Design the turning shell of a hub motor wheel, from tyre to gearbox. We make 5,000 a year. Heights are in mm from the tyre's middle.

- Tyre: 4.00-8, 202 bead seat, 60 between flanges, tube with a bent valve for an 11.5 hole
- Cover: face at +43.5, 120.96 spigot 6 deep, six M4 screws at radius 65
- Ring gear: 119.08 outside, -32.5 to -16.5, two notches for 4 mm dowels at radius 60
- Bearing: 42 outside, -63 to -51
- Shaft seal: 30 outside, -71 to -66

Inside turn a 114 mm rotor above the ring gear and, below it, an 86 mm plate down to -42.5 stands still. The fork is at -79. The tyre brings 2,450 N, the gear 80 N m both ways, and a brake on the cover up to 300 N m. It works in mud, from -20 to about 100 °C.

One A380 die casting makes drum, spokes and rim, so no joint can run out of true. Two slides form the rim's well; the seats are turned.

The well is 179 mm across. With one side of a bead in it, the other side reaches radius 112.5 and clears the 111.5 lip, so the tyre goes on without a split rim.

Twelve ribbed spokes, 14 wide and 16 high, join the 130 mm drum to the rim. A single one under the full load sees 19 MPa. Six ribs stiffen the wall round the bearing, which clears the fixed plate by 1.4 mm.

The gear's seat is 119 mm, 0.08 tight. Heat takes that press away some 70 K above assembly temperature, so dowel holes for the torque and a 122 mm snap-ring groove back it up. The bearing's shoulder touches only the outer ring. That ring's seat is just 0.02 tight, which heat takes away some 50 K above assembly temperature: at 100 °C the press alone would leave the ring about 0.014 loose, to creep as the wheel turns. So the ring is also bonded in with a retaining compound good for 150 °C, wiped thinly on the degreased seat to keep it out of the bearing.

The model, in FreeCAD:

```python
"""Wheel body."""

import math
import FreeCAD as App
import Part
from FreeCAD import Vector

X, Y, Z = Vector(1, 0, 0), Vector(0, 1, 0), Vector(0, 0, 1)
LEAD, SMALL_LEAD = 0.5, 0.3  # lead-in chamfers of seats and spigots
BEARING_PRESS = 0.02  # lost when hot, so retaining compound good for 150 C bonds the outer ring in
BEARING_LAND, BEARING_RELIEF, SEAL_LAND = 2, 1, 1  # the shell's shoulders touch the outer rings only
FAR_BEARING = (20, 42, 12, 27)  # 6004
FAR_SEAL = (20, 30, 5)
CARRIER_SHIM = (20, 28, 0.5)
DOWEL_D = 4
DOWEL_HOLE_L = 25
DOWEL_PRESS = 0.02
BEAD_R, BEAD_GRIP = 101, 0.08  # 8 inch bead seat
SEAT_R = BEAD_R + BEAD_GRIP / 2
BEAD_Z = 30  # half the width between the flanges
BEAD_W = 11
HEEL_R = 4  # leaves 4 of metal where the flange meets the barrel
LIP_R, LIP_Z = 111.5, 36
LIP_FACE = [(97, 30), (98.5, 33.2, 2.5), (106, 34.4, 2), (107.7, LIP_Z, 1.5)]  # turned bright: a rounded shoulder, a shallow cone and a raised bead
LIP_ROUND = 2
WELL_R = 89.5  # with one side of a bead in the well, the other clears the lip
RIM_INSIDE = [(85.5, 0), (86.1, 14, 4), (96.3, 21.5, 3)]
RIM_OUTSIDE = [(LIP_R, LIP_Z, LIP_ROUND), (LIP_R, BEAD_Z, LIP_ROUND), (SEAT_R, BEAD_Z, HEEL_R), (SEAT_R, BEAD_Z - BEAD_W, 3), (WELL_R, 11.5, 4)]
SPOKES, SPOKE_W, SPOKE_H = 12, 14, 16
SPOKE_RIB, SPOKE_WEB, SPOKE_DRAFT = 2.6, 4, 4
VALVE_TURN, VALVE_HOLE = 75, 11.5  # for a TR87 valve, between two spokes
GEAR_Z, GEAR_W = -24.5, 16  # the ring gear's middle and width
RING_D = 119
RING_TOP = GEAR_Z + GEAR_W / 2
SNAP_GROOVE_D = 122
SNAP_GROOVE_W = 2.65
DOWEL_R = 60
DOWEL_TURN = 90
DOWELS = 2
RING_SEAT_L = 12  # the dowels stand above the seat, so that they clock the ring before the press begins
CARRIER_Z = -34.5
CARRIER_H = 16
DRUM_R, DRUM_Z = 65, 43.5
DRUM_WAIST_R = 65.8  # draft toward the spokes
DRUM_BORE, SPIGOT_D, SPIGOT_H = 120, 121, 6
SCREWS = 6
SCREW_R = 65
SCREW_BOSS_R = 4.5
M4_TAP_DEPTH = 14
M4_DRILL_DEPTH = 17
BOSS_CORE_AT, BOSS_CORE_R, BOSS_CORE_Z = 65.8, (3.3, 2.6), 15  # the screw bosses are cored from the far side
PITCH = {3: 0.5, 4: 0.7, 5: 0.8}  # ISO 261 coarse
HUB_Z = 71  # the shell's far end lies at -HUB_Z
FAR_BEARING_Z = CARRIER_Z - CARRIER_H - CARRIER_SHIM[2] - FAR_BEARING[2]
FAR_FACE_Z, FAR_BOSS_R, FAR_BOSS_Z, FAR_NOSE_D = -41, 26, -67.5, 38
FAR_OUTSIDE = [(DRUM_R, FAR_FACE_Z, 2), (55, FAR_FACE_Z, 3), (46.5, -48, 6), (FAR_BOSS_R + 0.5, -50, 3)]
FAR_INSIDE = [(22.4, -45.8, 3), (45, -43.7, 3), (53, -36.8, 3), (56.8, -36.5, 1.5)]
RING_SHOULDER_R = 57
FAR_RIBS, FAR_RIB_T, FAR_RIB_Z = 6, 3, -56


def around(shape, count, start=0):
    """Copies of a shape, evenly spaced about the wheel's axis."""
    return [shape.rotated(Vector(), Z, start + i * 360 / count) for i in range(count)]


def both_sides(half):
    """An outline that is symmetric about the middle plane, from its upper half."""
    return [*half, *[(r, -z, *corner) for r, z, *corner in reversed(half) if z]]


def outline(points, across=X, origin=Vector()):
    """A closed upright face through points; a third number rounds that corner."""
    places = [origin + across * p[0] + Z * p[1] for p in points]
    corners = []
    for i, (place, point) in enumerate(zip(places, points)):
        if len(point) == 2:
            corners.append([place])
            continue
        r = point[2]
        back = (places[i - 1] - place).normalize()
        ahead = (places[(i + 1) % len(places)] - place).normalize()
        half = back.getAngle(ahead) / 2
        inward = (back + ahead).normalize()
        reach = r / math.tan(half)
        corners.append([place + back * reach, place + inward * (r / math.sin(half) - r), place + ahead * reach])
    edges = []
    for here, following in zip(corners, corners[1:] + corners[:1]):
        if len(here) == 3:
            edges.append(Part.Arc(*here).toShape())
        edges.append(Part.LineSegment(here[-1], following[0]).toShape())
    return Part.Face(Part.Wire(edges))


def turned(points):
    return outline(points).revolve(Vector(), Z, 360)


def tapped_hole(d, tapped, drilled):
    """A blind tapped hole below z = 0, with its countersink and the drill's point."""
    core = (d - PITCH[d]) / 2
    return turned([(0, 0), (d / 2 + 0.2, 0), (d / 2, -0.2), (d / 2, -tapped), (core, -tapped), (core, -drilled), (0, -drilled - 0.6 * core)])


def make_spoke():
    lean, edge = math.tan(math.radians(SPOKE_DRAFT)), SPOKE_W / 2
    top = edge - lean * SPOKE_H / 2
    trough = top - SPOKE_RIB - lean * (SPOKE_H - SPOKE_WEB) / 2
    quarter = [(trough, SPOKE_WEB / 2, 1), (top - SPOKE_RIB, SPOKE_H / 2, 1), (top, SPOKE_H / 2, 1), (edge, 0)]
    right = both_sides(quarter)
    profile = outline([*right, *[(-y, *rest) for y, *rest in reversed(right)]], Y, Vector(DRUM_R - 2, 0, 0))
    return profile.extrude(X * (RIM_INSIDE[0][0] - DRUM_R + 4))


def drum_bore():
    """The drum's turned inside, from the cover's face to the ring gear's shoulder."""
    floor = RING_TOP - GEAR_W
    return [(SPIGOT_D / 2 + LEAD, DRUM_Z), (SPIGOT_D / 2, DRUM_Z - 2 * LEAD), (SPIGOT_D / 2, DRUM_Z - SPIGOT_H - 1), (DRUM_BORE / 2, DRUM_Z - SPIGOT_H - 2),
            (DRUM_BORE / 2, floor + RING_SEAT_L + 2 * LEAD), (RING_D / 2, floor + RING_SEAT_L), (RING_D / 2, floor), (RING_SHOULDER_R, floor)]


def bearing_bore(bearing, seal, floor, way):
    """A seat of the shell from its mouth, along way, to the shoulder, which falls away from the inner ring toward the seal."""
    r, mouth = (bearing[1] - BEARING_PRESS) / 2, floor - way * (bearing[2] + 1)
    return [(r + 1, mouth), (r, mouth + way), (r, floor), (r - BEARING_LAND, floor), (seal[1] / 2 - SEAL_LAND, floor + way * BEARING_RELIEF)]


def far_bearing_bore():
    return bearing_bore(FAR_BEARING, FAR_SEAL, FAR_BEARING_Z, -1)


def seal_bore(seal, face, inward):
    r, floor = seal[1] / 2, face + inward * seal[2]
    return [(r + LEAD, face), (r, face + inward * 2 * LEAD), (r, floor), (r - SEAL_LAND, floor)]


def drum_fittings(top):
    """Spokes, screw bosses up to that height, and the far wall's ribs."""
    spoke = make_spoke()
    foot = SPOKE_WEB / 4
    boss = Part.makeCone(SCREW_BOSS_R + (top - foot) * math.tan(math.radians(1)), SCREW_BOSS_R, top - foot, Vector(SCREW_R, 0, foot))
    root = FAR_BOSS_R - 2
    sections = []
    for z, thick, reach in ((FAR_RIB_Z, FAR_RIB_T - 1, FAR_BOSS_R + 3), (FAR_OUTSIDE[2][1] + 1, FAR_RIB_T, FAR_OUTSIDE[2][0] - 1)):
        y = thick / 2
        sections.append(Part.makePolygon([Vector(root, -y, z), Vector(reach, -y, z), Vector(reach, y, z), Vector(root, y, z), Vector(root, -y, z)]))
    rib = Part.makeLoft(sections, True)
    return [*around(spoke, SPOKES), *around(boss, SCREWS), *around(rib, FAR_RIBS)]


def boss_cores():
    core = Part.makeCone(*BOSS_CORE_R, BOSS_CORE_Z - FAR_FACE_Z + 1, Vector(BOSS_CORE_AT, 0, FAR_FACE_Z - 1))
    return around(core, SCREWS)


fittings, cores, hole = drum_fittings(DRUM_Z), boss_cores(), tapped_hole(4, M4_TAP_DEPTH, M4_DRILL_DEPTH)
far_boss = [(FAR_BOSS_R, FAR_BOSS_Z + LEAD), (FAR_BOSS_R - LEAD, FAR_BOSS_Z), (FAR_NOSE_D / 2, FAR_BOSS_Z), (FAR_NOSE_D / 2, -HUB_Z)]
drum = turned([(0, DRUM_Z), (DRUM_R, DRUM_Z), (DRUM_WAIST_R, 0), *FAR_OUTSIDE, *far_boss, (0, -HUB_Z)])
rim = turned(both_sides([*RIM_INSIDE, *LIP_FACE, *RIM_OUTSIDE]))
valve_hole = Part.makeCylinder(VALVE_HOLE / 2, WELL_R - RIM_INSIDE[0][0] + 2, Vector(RIM_INSIDE[0][0] - 1, 0, 0), X)
rim = rim.cut(valve_hole.rotated(Vector(), Z, VALVE_TURN))

body = drum.multiFuse([rim, *fittings]).removeSplitter()
body = body.cut(cores)
body = body.cut(turned([(0, DRUM_Z), *drum_bore(), *FAR_INSIDE[::-1], *far_bearing_bore(), *seal_bore(FAR_SEAL, -HUB_Z, 1)[::-1], (0, -HUB_Z)]))
body = body.cut(Part.makeCylinder(SNAP_GROOVE_D / 2, SNAP_GROOVE_W, Vector(0, 0, RING_TOP)))
body = body.cut(around(hole.translated(Vector(SCREW_R, 0, DRUM_Z)), SCREWS))

dowel_at = Vector(DOWEL_R, 0, FAR_FACE_Z)
dowel_hole = Part.makeCylinder((DOWEL_D - DOWEL_PRESS) / 2, DOWEL_HOLE_L, dowel_at)
dowel_lead = Part.makeCone(DOWEL_D / 2 + SMALL_LEAD, SMALL_LEAD, DOWEL_D / 2, dowel_at)
body = body.cut(around(dowel_hole, DOWELS, DOWEL_TURN))
body = body.cut(around(dowel_lead, DOWELS, DOWEL_TURN))

result = body.removeSplitter()
Part.show(result)
```
